The hot-face insulation of a tube heater is laid in six segments. This one, at the top, must go on after the current leads are welded to the coil. Positions are from the front face and bore axis; 0° is up.

- Layer: radius 108.2 to 127.2 mm. Its ends rest on end pieces of 108.2 mm radius, from 38 to 822 mm.
- Spacer rows border it at −49° and 11°. Each is 6 mm thick to radius 118 mm, then flares to 13 mm at 126 mm.
- Four leads, centred on 0°, 23 mm wide and 3 mm thick, start at 61.5, 281.5, 578.5 and 798.5 mm on wire at radius 98.5 mm. Their undersides pass 3.35 mm from the wire's axis. They rise at 30° towards the heater's middle and bend back within 39.5 mm of the weld.
- Three ceramic wells, 6 mm in diameter, also on 0°, at 177, 430 and 683 mm.
- Face temperature: about 1,250 °C.

The bent leads block any way on from above, so the strip has to come from the side. Four slits open towards the 11° edge. That edge is nearest to the leads, so the cuts stay short and most of the strip's width remains whole.

The blank is vacuum-formed ceramic fibre board, a 60° segment 19 mm thick and 784 mm long. It is pre-fired above the face temperature before it is cut: each 1% that it shrank in service would shorten it by 7.8 mm, and the slits have no such room round the leads. The slits are then sawn at 30°. They are 3.5 mm wide, which leaves 0.25 mm on each face of the lead. At the bend each slit opens upward to let the lead's knee through.

Both long sides are undercut to the spacers' dovetail, so they hold the spacers up and give the cement a face. Drilled holes of 6.5 mm take the wells with 0.25 mm all round.

The model, in CadQuery:

```python
"""Top liner strip. Slit from one side, so that it slides over the welded leads."""

from math import cos, radians, sin, tan
import cadquery as cq

SHELL_R, LENGTH, SHEET = 150, 860, 0.8
WIRE, COIL_R, PITCH = 7.5, 98.5, 11
END_TURNS, CENTRE_TURNS = 20, 27  # 0.43 and 0.57 ohm hot, 1 W/cm2 of wire
ROWS, FIRST_ROW = 6, 11
SPACER_T = 6
TIP_R = 94
DOVETAIL_W = 13
DOVETAIL_R = (118, 126)
LINER_T = 19
BACKING_T = 10
BLANKET_T = 12
FIBRE_PLAY = 0.25
POCKET_PLAY = 0.5
TAB_T = 3
TAB_BEND = 4
TAB_INSET = 8
LEAD_W = 23
LEAD_SLOPE = 30
RUN_Z = 136.2
LEAD_SEAT = 0.4
PORT_TURNS = 23
SLEEVE_D = 6
MIDDLE = LENGTH / 2
INSIDE_R = SHELL_R - SHEET
BLANKET_R = INSIDE_R - BLANKET_T
BACKING_R = BLANKET_R - BACKING_T
LINER_R = BACKING_R - LINER_T
STRIP_ANGLE = FIRST_ROW - 180 / ROWS  # the middle of this strip
LINER_ARC = (-180 / ROWS, 180 / ROWS)
LINER_END_Y = 38
SLANT_OFFSET = WIRE / 2 - LEAD_SEAT
KNEE_R = TAB_BEND + TAB_T
KNEE_Z = RUN_Z - KNEE_R
KNEE_Y = (KNEE_Z - COIL_R) / tan(radians(LEAD_SLOPE)) - (KNEE_R + SLANT_OFFSET) / sin(radians(LEAD_SLOPE)) - TAB_INSET
POCKET_W = LEAD_W + 2 * POCKET_PLAY
TURNS = 2 * END_TURNS + CENTRE_TURNS
COIL_Y = MIDDLE - TURNS * PITCH / 2
TAP_Y = COIL_Y + END_TURNS * PITCH
PORT_GAPS = [TURNS / 2 + i * PORT_TURNS for i in (-1, 0, 1)]  # in turns
TABS_Y = [COIL_Y + TAB_INSET, TAP_Y + TAB_INSET, LENGTH - TAP_Y - TAB_INSET, LENGTH - COIL_Y - TAB_INSET]
PORTS_Y = [COIL_Y + gap * PITCH for gap in PORT_GAPS]


def spacer_row():
    """A spacer row, drawn as seen along the bore."""
    side = [(SPACER_T / 2, TIP_R), (SPACER_T / 2, DOVETAIL_R[0]), (DOVETAIL_W / 2, DOVETAIL_R[1]), (DOVETAIL_W / 2, BLANKET_R)]
    return cq.Workplane("XZ").polyline(side + [(-x, z) for x, z in reversed(side)]).close().extrude(-LENGTH)


def fibre_strip(radii, arc, end_y):
    def at(radius, angle):
        return radius * sin(radians(angle)), radius * cos(radians(angle))

    middle = sum(arc) / 2
    return (
        cq.Workplane("XZ", origin=(0, end_y, 0))
        .moveTo(*at(radii[0], arc[0]))
        .lineTo(*at(radii[1], arc[0]))
        .threePointArc(at(radii[1], middle), at(radii[1], arc[1]))
        .lineTo(*at(radii[0], arc[1]))
        .threePointArc(at(radii[0], middle), at(radii[0], arc[0]))
        .close()
        .extrude(-(LENGTH - 2 * end_y))
    )


def make_liner_strip():
    """Its sides carry the spacers' dovetails; its ends lie on the end pieces."""
    strip = fibre_strip((LINER_R, BACKING_R), LINER_ARC, LINER_END_Y)
    for angle in LINER_ARC:
        strip = strip.cut(spacer_row().rotate((0, 0, 0), (0, 1, 0), angle))
    return strip


def lead_slit(tab_y):
    """The corners (y, z) of the saw cut for a lead's slant, which opens upward at its knee."""
    def edge(y, offset):
        return y, COIL_R + (y + TAB_INSET) * tan(radians(LEAD_SLOPE)) + offset / cos(radians(LEAD_SLOPE))

    under, over, end = SLANT_OFFSET - FIBRE_PLAY, SLANT_OFFSET + TAB_T + FIBRE_PLAY, KNEE_Y + KNEE_R + POCKET_PLAY
    corners = [edge(-TAB_INSET, under), edge(end, under), (end, KNEE_Z), (KNEE_Y, KNEE_Z), edge(KNEE_Y, over), edge(-TAB_INSET, over)]
    inward = 1 if tab_y < MIDDLE else -1
    return [(tab_y + inward * y, z) for y, z in corners]


strip = make_liner_strip().rotate((0, 0, 0), (0, 1, 0), STRIP_ANGLE)
for tab_y in TABS_Y:
    slit = cq.Workplane("YZ", origin=(-POCKET_W / 2, 0, 0)).polyline(lead_slit(tab_y)).close().extrude(SHELL_R)
    strip = strip.cut(slit)

ports = (
    cq.Workplane("XY", origin=(0, 0, SHELL_R))
    .pushPoints([(0, y) for y in PORTS_Y])
    .circle(SLEEVE_D / 2 + FIBRE_PLAY)
    .extrude(-SHELL_R)
)

result = strip.cut(ports)
```
